This is the outer body of a two-bolt pillow block on washed-down food conveyors. Heights are from the sole; B is the bearing's mid-plane.

- Bearing: a 52 mm sphere, 15 wide, centred 36.5 high. It enters edgewise from the rear, tilts 2 degrees and is held by light friction. A pin reaching radius 27.4 behind B must stop it spinning.
- A 3 mm hex key reaches screws 14.5 ahead of B from above.
- A 25 x 62 x 6 shaft seal fits behind.
- Enclosed: two flat-oval bushes, 17 x 14 and 14.5 high, 105 apart, with open ends.
- Enclosed: a glass-filled PBT core: a strap 133 x 30 at heights 5 to 9.5, dipping to 2 midway; legs; a hoop 60 inside, 65 outside, 12 wide, round the bearing.
- Load: 6.3 kN square to the shaft, 1.6 kN along it.
- Closed underside; fragments visible among food.
- 30,000 a year.

The body has to bury the core and bushes, so I injection mould it over them in the core's own resin, PBT with 30% glass, coloured blue. It is moulded sole down with 1 degree of draft.

The arch has a radius of 34.5 mm, leaving 8.5 mm over the sphere and about 2 mm over the hoop. Its front leans back to 11 mm from B at the top, so the key passes. The pads are 14.5 mm high, level with the bushes.

The seat is bored to 51.98 mm for a light grip. Two rear slots, 55.6 mm across and 27 mm high, let the sphere in edgewise, and the pin later stops against the walls of one.

The rear recess is bored to 62 mm. Its floor is 8.5 mm behind B, 1 mm clear of the bearing, whose edge swings 0.86 mm. The slots remain open to the rear and need rinsing.

The part in CadQuery (millimetres):

```python
"""Housing."""

import cadquery as cq
from math import radians, sqrt, tan

AXIS_Z, BOLT_PITCH = 36.5, 105  # pillow block 205, ISO 3228
LENGTH = 141
WIDTH = 38  # across the feet
WAIST_Y, TOP_Y = {-1: 15, 1: 16.5}, {-1: 11, 1: 15}  # from the ball plane to the arch's front (-1) and rear (1), at the sole and the top; the front clears the set screws' key at full tilt
ARCH_R, CROWN_R = 34.5, 130
FLARE_FROM, FLARE_TO, FLARE_R = 19, 36, 20  # heights between which the legs widen into the feet
WAIST_L, WAIST_FLOOR_L, WAIST_R = 58, 40, 8
FOOT_END_H, FOOT_ROOT_H = 13, 14
PAD_H, PAD_L, PAD_R = 14.5, 132, 0.5
PAD_W = 25
CORNER_R, ROOT_R, EDGE_R = 2.5, 1.5, 1.5
DRAFT = 1
RECESS_D, FLOOR_D, FLOOR_BEVEL = 59, 55.5, 1.5  # front recess, for an optional end cap
HOLE_D = 50  # at the lips of the spherical seat
CAP_GROOVE, CAP_GROOVE_W, CAP_GROOVE_Y = 0.4, 0.7, 9.9  # depth, floor and place of the groove that the cap snaps into
REAR_D, REAR_L = 62, 5.5  # rear recess, bored H8 for an optional shaft seal 25 x 62 x 6, DIN 3760
REAR_FLOOR = 8.5  # from the ball plane: it keeps that seal clear of the tilted insert
LEAD_D, LEAD_L = 62.7, 1  # the seal's lead-in
ENTRY_W, ENTRY_D, ENTRY_R = 27, 55.6, 0.8  # rear slots through which the insert goes in edgewise
SEAT_GRIP = 0.02  # the seat is this much under the sphere: friction holds the alignment, and a hand can set it
SKIN = 2  # the second shot's thickness under the core
FRONT_ROOM_D, REAR_ROOM_D = 62.5, 66  # the core stays outside these round the recesses
HOOP_D, HOOP_T, HOOP_W = 60, 2.5, 12  # the core's hoop round the seat
STRAP_L, STRAP_W, STRAP_WAIST_W, STRAP_T, STRAP_Z = 133, 30, 24, 4.5, 5  # its strap through both feet
BELLY_L, BELLY_FLOOR_L, BELLY_T = 45, 32, 3  # the strap dips under the recesses
LEG_X, LEG_H, LEG_FRONT_H = 31.5, 23, 27  # legs as thick as the strap carry the hoop
SILL_Z, CORE_R = 10.5, 0.8  # of the windows between legs and hoop, through which the second shot locks on
SPRUE_D, SPRUE_Y = 4, 8  # the second shot's sprue, behind the hoop, is cut off level with the crown
SLOT_L, BUSH_WALL = 14, 1.5
SLOT_W = 11
SPHERE_D = 52
OUTER_W = 15
FACE = OUTER_W / 2  # from the ball plane to the outer ring's faces
CENTRE = (0, 0, AXIS_Z)
SLOPE = tan(radians(DRAFT))
BOLTS = [(side * BOLT_PITCH / 2, 0) for side in (-1, 1)]


def arch_y(side, z):
    """Of the arch's front or rear, which lean in from the waist up to the top."""
    return side * (WAIST_Y[side] + (TOP_Y[side] - WAIST_Y[side]) * z / (AXIS_Z + ARCH_R))


def make_outside():
    """Arch and feet of the housing, before any opening."""
    above, half_w = AXIS_Z + ARCH_R + 1, WIDTH / 2 + 1
    # Right half of the crowned arch, with its leg
    crown_x = ARCH_R - CROWN_R + sqrt(CROWN_R**2 - half_w**2)
    crown = (
        cq.Workplane(cq.Plane(CENTRE, (1, 0, SLOPE), (SLOPE, 0, -1)))
        .moveTo(0, -half_w)
        .lineTo(crown_x, -half_w)
        .threePointArc((ARCH_R, 0), (crown_x, half_w))
        .lineTo(0, half_w)
        .close()
    )
    arch = crown.revolve(90 - DRAFT, (0, 0, 0), (0, 1, 0))
    leg = crown.toPending().extrude(AXIS_Z + 1)
    # Foot, falling toward its end
    foot = (
        cq.Workplane("XZ", origin=(0, half_w, 0))
        .polyline([(0, 0), (LENGTH / 2, 0), (LENGTH / 2 - SLOPE * FOOT_END_H, FOOT_END_H),
                   (ARCH_R - EDGE_R, FOOT_ROOT_H), (0, AXIS_Z + 1)])
        .close()
        .extrude(2 * half_w)
    )
    # Side view: the arch flares into the feet
    front, rear = ([(side * WIDTH / 2, 0), (side * (WIDTH / 2 - SLOPE * FLARE_FROM), FLARE_FROM),
                    (arch_y(side, FLARE_TO), FLARE_TO), (arch_y(side, above), above)] for side in (-1, 1))
    flanks = (
        cq.Workplane("YZ", origin=(-LENGTH, 0, 0))
        .polyline(rear + front[::-1])
        .close()
        .extrude(2 * LENGTH)
        .edges(cq.selectors.BoxSelector((-1, -WIDTH, FLARE_FROM - 1), (1, WIDTH, FLARE_TO + 1)))
        .fillet(FLARE_R)
    )
    body = arch.union(leg).union(foot).mirror("YZ", union=True).intersect(flanks)
    # Blends: roots of the legs, corners of the feet, then all round the top
    return (
        body.edges(cq.selectors.BoxSelector((-BOLT_PITCH / 2, -1, FOOT_END_H), (BOLT_PITCH / 2, 1, PAD_H)))
        .fillet(ROOT_R)
        .edges()
        .filter(lambda e: abs(e.Center().x) > PAD_L / 2 and 1 < e.Center().z < FOOT_END_H - 1)
        .fillet(CORNER_R)
        .edges()
        .filter(lambda e: abs(e.Center().x) > PAD_L / 2 and e.Center().z > FOOT_END_H - 1)
        .fillet(EDGE_R)
    )


def make_opening():
    """The front recess with a bevel round its floor, the cored hole for the seat, and the rear recess."""
    bevel, lead, out = FACE + FLOOR_BEVEL, REAR_FLOOR + REAR_L, WIDTH / 2 + 1
    return (
        cq.Workplane("XY", origin=CENTRE)
        .polyline([(0, -out), (RECESS_D / 2 + SLOPE * (out - bevel), -out), (RECESS_D / 2, -bevel), (FLOOR_D / 2, -FACE),
                   (HOLE_D / 2, -FACE), (HOLE_D / 2 - SLOPE * FACE, 0), (HOLE_D / 2, REAR_FLOOR),
                   (REAR_D / 2, REAR_FLOOR), (REAR_D / 2, lead), (LEAD_D / 2, lead + LEAD_L),
                   (LEAD_D / 2 + SLOPE * (out - lead - LEAD_L), out), (0, out)])
        .close()
        .revolve(360, (0, 0, 0), (0, 1, 0))
    )


def make_entry_slots():
    """From the floor of the rear recess to the ball plane."""
    mouth = (
        cq.Sketch()
        .circle(ENTRY_D / 2)
        .rect(ENTRY_D, ENTRY_W, mode="i")
        .vertices(">Y or <Y")
        .fillet(ENTRY_R)
    )
    return cq.Workplane("XZ", origin=(0, REAR_FLOOR, AXIS_Z)).placeSketch(mouth).extrude(REAR_FLOOR, taper=DRAFT)


def make_housing_shell():
    """The shape of the second mould: without the room of core and bushes, and before the seat is bored."""
    pad_t = PAD_H - (FOOT_END_H - EDGE_R)
    pads = (
        cq.Workplane("XY", origin=(0, 0, PAD_H - pad_t))
        .slot2D(PAD_L + 2 * SLOPE * pad_t, PAD_W + 2 * SLOPE * pad_t)
        .extrude(pad_t, taper=DRAFT)
        .faces(">Z")
        .edges()
        .fillet(PAD_R)
    )
    housing = make_outside().union(pads).cut(make_opening())
    # Waist between the feet, front and rear
    for side in (-1, 1):
        floor = arch_y(side, 0)
        out = floor + (side * WIDTH / 2 - floor) * (2 * ARCH_R - WAIST_FLOOR_L) / (WAIST_L - WAIST_FLOOR_L)
        waist = cq.Face.makeFromWires(cq.Wire.makePolygon(
            [cq.Vector(ARCH_R, out), cq.Vector(-ARCH_R, out),
             cq.Vector(-WAIST_FLOOR_L / 2, floor), cq.Vector(WAIST_FLOOR_L / 2, floor)], close=True))
        waist = waist.fillet2D(WAIST_R, [v for v in waist.Vertices() if abs(v.Y - floor) < 0.1])
        housing = housing.cut(cq.Solid.extrudeLinear(waist, cq.Vector(0, arch_y(side, AXIS_Z) - floor, AXIS_Z)))
    sprue = cq.Solid.makeCone(SPRUE_D / 2 + 2, SPRUE_D / 2, 1, cq.Vector(0, SPRUE_Y, AXIS_Z + ARCH_R - 1))
    return (
        housing.edges()
        .filter(lambda e: 0 < e.Center().z < FOOT_ROOT_H and abs(abs(e.Center().x) - WAIST_L / 2) < 1)
        .fillet(WAIST_R)
        .cut(make_entry_slots())
        .union(sprue)
    )


def make_core_shell():
    """The shape of the first mould, without the room of the bushes."""
    top, inside = STRAP_Z + STRAP_T, LEG_X - STRAP_T
    hoop_r, depth = HOOP_D / 2 + HOOP_T, STRAP_W / 2
    # Strap, legs and hoop, drafted from the ball plane
    right = [(BELLY_FLOOR_L / 2, SKIN), (BELLY_L / 2, STRAP_Z), (STRAP_L / 2, STRAP_Z), (STRAP_L / 2, top),
             (LEG_X, top), (LEG_X, AXIS_Z)]
    left = [(-x, z) for x, z in reversed(right)]
    frame = (
        cq.Sketch()
        .face(cq.Wire.makePolygon([cq.Vector(x, z) for x, z in right + left], close=True))
        .vertices("not >Y")
        .fillet(CORE_R)
    )
    sill = [(0, SKIN + BELLY_T), ((BELLY_FLOOR_L - BELLY_T) / 2, SKIN + BELLY_T), (BELLY_L / 2, SILL_Z),
            (inside, SILL_Z), (inside, AXIS_Z), (0, AXIS_Z)]
    window = (
        cq.Sketch()
        .face(cq.Wire.makePolygon([cq.Vector(x, z) for x, z in sill], close=True))
        .push([(0, AXIS_Z)])
        .circle(hoop_r, mode="s")
        .reset()
        .vertices()
        .fillet(CORE_R)
    )
    windows = (
        cq.Workplane("XZ")
        .placeSketch(window)
        .extrude(depth, taper=-DRAFT / 2)
        .mirror("YZ", union=True)
    )
    waist = (
        cq.Workplane("XY")
        .polyline([(-WAIST_L / 2, -STRAP_W / 2), (WAIST_L / 2, -STRAP_W / 2),
                   (WAIST_FLOOR_L / 2, -STRAP_WAIST_W / 2), (-WAIST_FLOOR_L / 2, -STRAP_WAIST_W / 2)])
        .close()
        .extrude(AXIS_Z)
    )
    core = (
        cq.Workplane("XZ")
        .placeSketch(frame)
        .extrude(depth, taper=DRAFT / 2)
        .union(cq.Workplane("XZ", origin=CENTRE).circle(hoop_r).extrude(depth, taper=DRAFT / 2))
        .cut(windows)
        .cut(cq.Workplane("XZ", origin=CENTRE).circle(HOOP_D / 2).extrude(depth, taper=-DRAFT / 2))
        .cut(waist)
        .mirror("XZ", union=True)
    )
    # Room for the recesses on both sides of the hoop
    for side, d, leg in ((-1, FRONT_ROOM_D, LEG_FRONT_H), (1, REAR_ROOM_D, LEG_H + SLOPE * HOOP_W)):
        r, near, far = d / 2, side * HOOP_W / 2, side * STRAP_W / 2
        room = cq.Solid.makeCone(r, r + SLOPE * STRAP_W / 2, STRAP_W, cq.Vector(0, near, AXIS_Z), cq.Vector(0, side, 0))
        over_legs = (
            cq.Workplane("YZ", origin=(-ARCH_R, 0, 0))
            .polyline([(near, leg), (far, LEG_H), (far, 2 * AXIS_Z), (near, 2 * AXIS_Z)])
            .close()
            .extrude(2 * ARCH_R)
        )
        core = core.cut(room).cut(over_legs)
    return core


bushes = (
    cq.Workplane("XY")
    .pushPoints(BOLTS)
    .slot2D(SLOT_L + 2 * BUSH_WALL, SLOT_W + 2 * BUSH_WALL)
    .extrude(PAD_H)
)
seat = cq.Workplane("XZ", origin=CENTRE).sphere((SPHERE_D - SEAT_GRIP) / 2)
# The cap's groove has flanks of 45 degrees, so that it rinses clean
cap_groove = (
    cq.Workplane("XY", origin=CENTRE)
    .polyline([(RECESS_D / 2 - CAP_GROOVE, -CAP_GROOVE_Y - CAP_GROOVE_W / 2 - 2 * CAP_GROOVE),
               (RECESS_D / 2 + CAP_GROOVE, -CAP_GROOVE_Y - CAP_GROOVE_W / 2),
               (RECESS_D / 2 + CAP_GROOVE, -CAP_GROOVE_Y + CAP_GROOVE_W / 2),
               (RECESS_D / 2 - CAP_GROOVE, -CAP_GROOVE_Y + CAP_GROOVE_W / 2 + 2 * CAP_GROOVE)])
    .close()
    .revolve(360, (0, 0, 0), (0, 1, 0))
)

result = make_housing_shell().cut(bushes).cut(make_core_shell()).cut(seat).cut(cap_groove)
```
